Ten small air regulators ride on each strut of a soft robot. This part carries them and distributes their air.

Datum: the strut's axis and the part's middle.

- The strut is 10 mm in diameter and passes through. One 2.9 mm screw enters it 44 mm from the middle.
- Five regulators are spaced round each half, the halves turned end for end. Each has two valves side by side, 23.4 × 7.9 × 9 mm, starting 4 mm from the middle, 4.2 mm either side of the regulator's centreline.
- Valve stems of 2.5 mm with O-rings, 2 mm long, sit at 11 mm (inlet) and 20 mm (outlet). A pressure sensor's stem sits on the centreline at 42 mm.
- The board lies on the valves and is fixed at one point, 33 mm out.
- Air at 1.9 bar enters at one end and leaves at the other. Ten muscle hoses leave from the ends, all on barbs with 3 mm stems.
- A guard's round key, 10 mm in diameter and centred 16 mm out, enters from one end down to 36 mm. The screw into the strut goes through this key.
- Thirty a year.

Five regulators round a strut suggest a five-sided prism. Two valves side by side take 16.3 mm; flats 13 mm from the axis are 18.9 mm wide. The length is 102 mm.

A 2 mm main runs from end to end and feeds a ring channel in each half, under the fill valves' inlets. From each fill outlet a slanting link crosses to the vent valve's inlet, and halfway it meets the 1.6 mm gallery to the muscle. While the supply is on, the higher pressure is thus on a valve's inlet, with one exception: a muscle shut in at the full 1.9 bar and then stretched has less room for its air, rises above the supply and may leak back through its fill valve until both are level. When a stop dumps the supply, a filled muscle presses back on its fill valve until it has vented; what leaks back only empties it sooner. The vent outlet opens through a groove. The ring keeps 1.3 mm of wall to the strut's bore.

Drilling these crossings would need many plugs. Resin printing makes them in one dense piece; it stands upright, so that main and galleries drain and can be rodded. The ports are then reamed, with a 0.4 mm lead-in for the O-rings.

Barbs and the M2 inserts in the 9 mm high posts are set in epoxy, because threads forced into resin could crack it.

The model, in FreeCAD:

```python
"""Rack. Manifold for ten regulators. A supply ring feeds the inlet of each fill valve. Its outlet is linked to the vent valve's inlet and to the muscle's gallery;
the vent valve's outlet opens to the room. So the higher pressure is on a valve's inlet as long as the supply is on and no full muscle is stretched."""

import math

import FreeCAD as App
import Part
from FreeCAD import Vector

PLAY, LEAD = 0.2, 0.5  # a side on printed fits; lead-in chamfer
RACK_SCREW = (2.9, 13, 5.5, 2.4)
TUBE_D = 10
SEATS = [((14, 11, -13), (-1, 5, 12)), ((-5, 17, -21), (-1, 1, 1)), ((-15, 0, -25), (-2, 0, 1)), ((-5, -17, -21), (-1, -1, 1)), ((14, -11, -13), (-1, -5, 12))]  # only their number is used here: five regulators round each half
RACK_FLAT, RACK_HALF, GALLERY_Z, GALLERY_D = 13, 51, 10, 1.6
RING_R, RING_W, MAIN_R, MAIN_ANGLE, MAIN_D = 7.5, 2, 8, 144, 2  # supply: a bore from end to end, and a ring under the fill valves of each half
SCALLOP_D, SCALLOP_R, SCALLOP_X = 10, 16, 36
FITTING_D = 3
FITTING_L = 5
GLUE_GAP = 0.1
RACK_SCREW_Z, RACK_SCREW_SEAT = 44, 13
VALVE = (23.4, 7.9, 9)
VALVE_Y = 4.2
PORT_D, PORT_L, PORT_DEPTH, PORT_LEAD, PORT_XS, VENT_W = 2.5, 2, 3.2, 0.4, (11, 20), 1.2  # a valve's inlet is the first port
BOARD_POST_X, BOARD_POST_D, BOARD_SCREW, BOARD_INSERT = 33, 6, (2, 6, 4, 1.6), (2, 4, 3)  # the insert's thread, length and outside
GAUGE_X = 42
BOARD_Z = RACK_FLAT + VALVE[2]


def polar(radius, angle, z=0):
    return Vector(radius * math.cos(math.radians(angle)), radius * math.sin(math.radians(angle)), z)


def station(seat, end=1):
    """One of a rack's ten places for a regulator, in the rack's coordinates; seat counts the faces, x runs along the strut toward that end, and z points out of the face."""
    x_dir, z_dir = Vector(0, 0, end), polar(1, end * (36 + 72 * seat))
    return App.Placement(Vector(0, 0, 0), App.Rotation(x_dir, z_dir.cross(x_dir), z_dir, "ZXY"))


ALONG_X = App.Rotation(Vector(0, 1, 0), 90)  # turns z to x
STATIONS = [station(seat, end) for seat in range(len(SEATS)) for end in (1, -1)]
OUTLETS = [place * App.Placement(Vector(RACK_HALF, 0, GALLERY_Z), ALONG_X) for place in STATIONS]
MAINS = [App.Placement(polar(MAIN_R, MAIN_ANGLE, z), App.Rotation(Vector(1, 0, 0), turn)) for z, turn in ((-RACK_HALF, 180), (RACK_HALF, 0))]


def on_faces(x, y, z=RACK_FLAT):
    return [place * App.Placement(Vector(x, y, z), App.Rotation()) for place in STATIONS]


PORTS = [place for x in PORT_XS for y in (-VALVE_Y, VALVE_Y) for place in on_faces(x, y)] + on_faces(GAUGE_X, 0)


def radial(z, radius):
    """Seat of a screw that goes into the strut's wall."""
    return App.Placement(Vector(radius, 0, z), ALONG_X)


def put(shape, places):
    """A copy of the shape at each place."""
    return [shape.transformed(place.toMatrix()) for place in places]


def drill(radius, depth):
    """Cylinder that goes down from the origin."""
    return Part.makeCylinder(radius, depth, Vector(0, 0, -depth))


bore, link = TUBE_D / 2 + PLAY, Vector(PORT_XS[0] - PORT_XS[1], 2 * VALVE_Y, 0)
crossing = sum(PORT_XS) / 2

corner_r = RACK_FLAT / math.cos(math.pi / len(SEATS))
corners = [polar(corner_r, 360 / len(SEATS) * i, -RACK_HALF) for i in range(len(SEATS))]
rack = Part.Face(Part.makePolygon(corners + corners[:1])).extrude(Vector(0, 0, 2 * RACK_HALF))

# keys the guard
rack = rack.cut(Part.makeCylinder(SCALLOP_D / 2, RACK_HALF, Vector(SCALLOP_R, 0, SCALLOP_X)))

post = Part.makeCylinder(BOARD_POST_D / 2, VALVE[2])
rack = rack.fuse(put(post, on_faces(BOARD_POST_X, 0))).removeSplitter()

# bore for the strut with its lead-ins, and the two supply rings
profile = [(0, -RACK_HALF), (bore + PLAY, -RACK_HALF), (bore, LEAD - RACK_HALF), (bore, RACK_HALF - LEAD), (bore + PLAY, RACK_HALF), (0, RACK_HALF), (0, -RACK_HALF)]
strut = Part.Face(Part.makePolygon([Vector(x, 0, z) for x, z in profile])).revolve(Vector(0, 0, 0), Vector(0, 0, 1), 360)
rack = rack.cut(strut)
for z in (PORT_XS[0], -PORT_XS[0]):
    base = Vector(0, 0, z - RING_W / 2)
    ring = Part.makeCylinder(RING_R + RING_W / 2, RING_W, base).cut(Part.makeCylinder(RING_R - RING_W / 2, RING_W, base))
    rack = rack.cut(ring)

rack = rack.cut(put(drill(MAIN_D / 2, 2 * RACK_HALF), MAINS[:1]))
rack = rack.cut(put(drill(GALLERY_D / 2, RACK_HALF - crossing), OUTLETS))
rack = rack.cut(put(drill((FITTING_D + GLUE_GAP) / 2, FITTING_L + LEAD), OUTLETS + MAINS))

rack = rack.cut(put(drill(PORT_D / 2, PORT_DEPTH), PORTS))
rack = rack.cut(put(Part.makeCone(PORT_D / 2, PORT_D / 2 + PORT_LEAD, PORT_LEAD, Vector(0, 0, -PORT_LEAD)), PORTS))

# supply ring to fill valve
rack = rack.cut(put(drill(GALLERY_D / 2, RACK_FLAT - RING_R + RING_W / 2), on_faces(PORT_XS[0], -VALVE_Y)))

# fill valve to vent valve
link_w = GALLERY_D + PLAY
channel = Part.makeBox(link.Length, link_w, link_w, Vector(-link.Length / 2, -link_w / 2, -link_w / 2))
channel.rotate(Vector(0, 0, 0), Vector(0, 0, 1), math.degrees(math.atan2(link.y, link.x)))
rack = rack.cut(put(channel, on_faces(crossing, 0, GALLERY_Z)))

# vent groove
groove = Part.makeBox(BOARD_POST_X - PORT_XS[1] - BOARD_POST_D / 2, VENT_W, PORT_L + 1, Vector(0, -VENT_W / 2, -PORT_L - 1))
rack = rack.cut(put(groove, on_faces(PORT_XS[1], VALVE_Y)))

rack = rack.cut(put(drill((BOARD_INSERT[2] + GLUE_GAP) / 2, BOARD_INSERT[1]), on_faces(BOARD_POST_X, 0, BOARD_Z)))
rack = rack.cut(put(drill(BOARD_SCREW[0] / 2 + PLAY, BOARD_SCREW[1]), on_faces(BOARD_POST_X, 0, BOARD_Z)))

rack = rack.cut(put(drill(RACK_SCREW[0] / 2 + PLAY, RACK_SCREW_SEAT), [radial(RACK_SCREW_Z, RACK_SCREW_SEAT)]))

result = rack.removeSplitter()
Part.show(result)
```
